This bracket carries the right hind leg of a 95 g jumping robot under its plate.

Datum: hip axis; x forward, z up, y outboard from the robot's middle.
- Plate: underside at z 19.1, edge at y 22, 1.8 mm holes at x 2.5 and 6.7, y 20.2, for M1.6 screws with nuts on top.
- Thigh: inner face at y 18.5, 7 mm thick, two M1.6 bolts at (x 4.7, z 7.9) and (2.3, 11.3). Its back is upright at x -0.4 down to z 10.2, then follows an 11 mm radius about (-11.4, 10.2).
- Crank: a fork from y 16.5 to 27.5 turns on the hip axis, 3.2 mm in radius there. At the crouch it points forward, its top edge 2.7 mm above its centre line. Keep clear.

When the leg is fired in the air, its stop twists the thigh backward at the bolts with about 1.1 N·m. The leg must come off from outside with one screwdriver. Yearly need: 5.

Two bolts 4.2 mm apart would have to take 1.1 N·m as a pair of 262 N forces. So the thigh's back also leans on a rib that follows its curve with 0.05 mm of play. The rib's heel reaches down to where the push has a 9 mm lever about the upper bolt, which brings the force to about 122 N.

The thigh lies on a web 4.4 mm thick that narrows to a waist, widens again to the heel and ends above the crank's fork. A flange 2.6 mm thick takes the two plate screws.

Hexagonal pockets, 1.3 mm deep in the web's inner face, keep the bolts' nuts from turning, so one screwdriver from outside is enough. The web also has an empty 1.4 mm hole.

It is a resin print, as five a year can't carry a mould. It is built on its inner face: the blow then runs along the layers, and the bolt holes come out round.

The part in CadQuery (millimetres):

```python
"""Right hip bracket. Origin on the hip's axis, in the robot's middle; y points to the left, so outboard is -y here."""

import math
import cadquery as cq


def polar(radius, angle, origin=(0, 0)):
    return (origin[0] + radius * math.cos(math.radians(angle)), origin[1] + radius * math.sin(math.radians(angle)))


def turned(point, angle, origin=(0, 0)):
    return polar(point[1], angle + 90, polar(point[0], angle, origin))


CURVED_L = 40
THIGH_ANGLE = 37
LINK_W = 4.5
BLEND_R = 10
LEAD_IN = 0.3
HIP_T = 7
BOW_RISE = 13
BOW_ANGLE = 15
LEG_Y = 22
HIP_X, HIP_DROP = 4.5, 21
HIP_BOLT_AT, HIP_BOLT_PITCH, HIP_BOLT_ANGLE = (4.7, 7.9), 4.2, 125  # lower bolt from the hip, and the upper one from the lower
HIP_BOLT_HOLE_D = 1.7
HIP_POCKET = (3.3, 1.3)  # across flats, and deep: holds a nut from turning
SPARE_HOLE_D, HIP_SPARE_AT = 1.4, (6.3, 12)  # an empty hole in the web: nothing is fitted to it
HIP_TAB_R = 2.7  # the thigh's head, round its upper bolt
GUSSET_AT, GUSSET_ANGLE, GUSSET_R = 18, 28, 11  # on the thigh's back, from the bow's corner
HIP_BRACKET_XS = (0.5, 14)
HIP_FLANGE_T = 2.6
HIP_SCREW_XS = (7, 11.2)
HIP_SCREW_Y = 20.2
HIP_WEB_T, HIP_WEB_TIP, HIP_WEB_R = 4.4, (7.2, 4.8), 3  # the web's lower front corner from the hip, and its rounding
HIP_WAIST, HIP_HEEL, HIP_HEEL_R = (-2.8, 11.5), (-6, 3.5), 1.5  # its rear edge: the heel backs the thigh far from the bolts
HIP_RIB_PLAY, HIP_RIB_R = 0.05, 1
CURVED_END = polar(CURVED_L, THIGH_ANGLE)
HIP_BOLTS = [HIP_BOLT_AT, polar(HIP_BOLT_PITCH, HIP_BOLT_ANGLE, HIP_BOLT_AT)]
HIP_WEB_Y = LEG_Y - HIP_T / 2  # the face that the thigh lies on
PLATE_W = 44
PLATE_T = 1.9
FIX_HOLE_D = 1.8


def outline(y0, y1, *points):
    """A prism with that outline in x and z, from y0 outboard to y1."""
    return cq.Workplane("XZ", origin=(0, -y0, 0)).polyline(points).close().extrude(y1 - y0)


def rounded(part, corner, radius):
    nearest = cq.selectors.NearestToPointSelector((corner[0], -HIP_WEB_Y, corner[1]))
    return part.edges("|Y").edges(nearest).fillet(radius)


rear, front = [x - HIP_X for x in HIP_BRACKET_XS]
top = HIP_DROP - PLATE_T
web = cq.Workplane("XZ", origin=(0, -HIP_WEB_Y, 0))
inner_y = HIP_WEB_Y - HIP_WEB_T
root = (HIP_BOLTS[1][0] - HIP_TAB_R - HIP_RIB_PLAY, top - HIP_FLANGE_T)

cheek = outline(inner_y, PLATE_W / 2, (rear, top), HIP_WAIST, HIP_HEEL, HIP_WEB_TIP, (front, top))
for corner, radius in ((HIP_WAIST, BLEND_R), (HIP_HEEL, HIP_HEEL_R), (HIP_WEB_TIP, HIP_WEB_R)):
    cheek = rounded(cheek, corner, radius)

# room for the thigh, under the flange and ahead of the rib
start = turned((GUSSET_AT, LINK_W / 2), BOW_ANGLE, (-CURVED_END[0] - HIP_RIB_PLAY, BOW_RISE - CURVED_END[1]))
throat = (root[0], start[1] + (root[0] - start[0]) * math.tan(math.radians(GUSSET_ANGLE)))
room = outline(HIP_WEB_Y, PLATE_W / 2, start, throat, root, (front, root[1]), (front, start[1]))
room = rounded(room, throat, GUSSET_R)
room = rounded(room, root, HIP_RIB_R)

bracket = cheek.cut(room).faces("<Y").edges().chamfer(LEAD_IN)

# bolt holes with a lead-in on the thigh's side, and the spare hole
bracket = bracket.copyWorkplane(web).pushPoints(HIP_BOLTS).cskHole(HIP_BOLT_HOLE_D, HIP_BOLT_HOLE_D + 2 * LEAD_IN, 90)
bracket = bracket.copyWorkplane(web).pushPoints([HIP_SPARE_AT]).hole(SPARE_HOLE_D)

# nut pockets
pocket_r = HIP_POCKET[0] / 2 / math.cos(math.radians(30))
for bolt in HIP_BOLTS:
    hexagon = [polar(pocket_r, HIP_BOLT_ANGLE - 90 + 60 * i, bolt) for i in range(6)]
    bracket = bracket.cut(outline(inner_y, inner_y + HIP_POCKET[1], *hexagon))

# screw holes in the flange
bracket = (
    bracket.copyWorkplane(cq.Workplane("XY", origin=(0, 0, top)))
    .pushPoints([(x - HIP_X, -HIP_SCREW_Y) for x in HIP_SCREW_XS])
    .hole(FIX_HOLE_D)
)

result = bracket
```
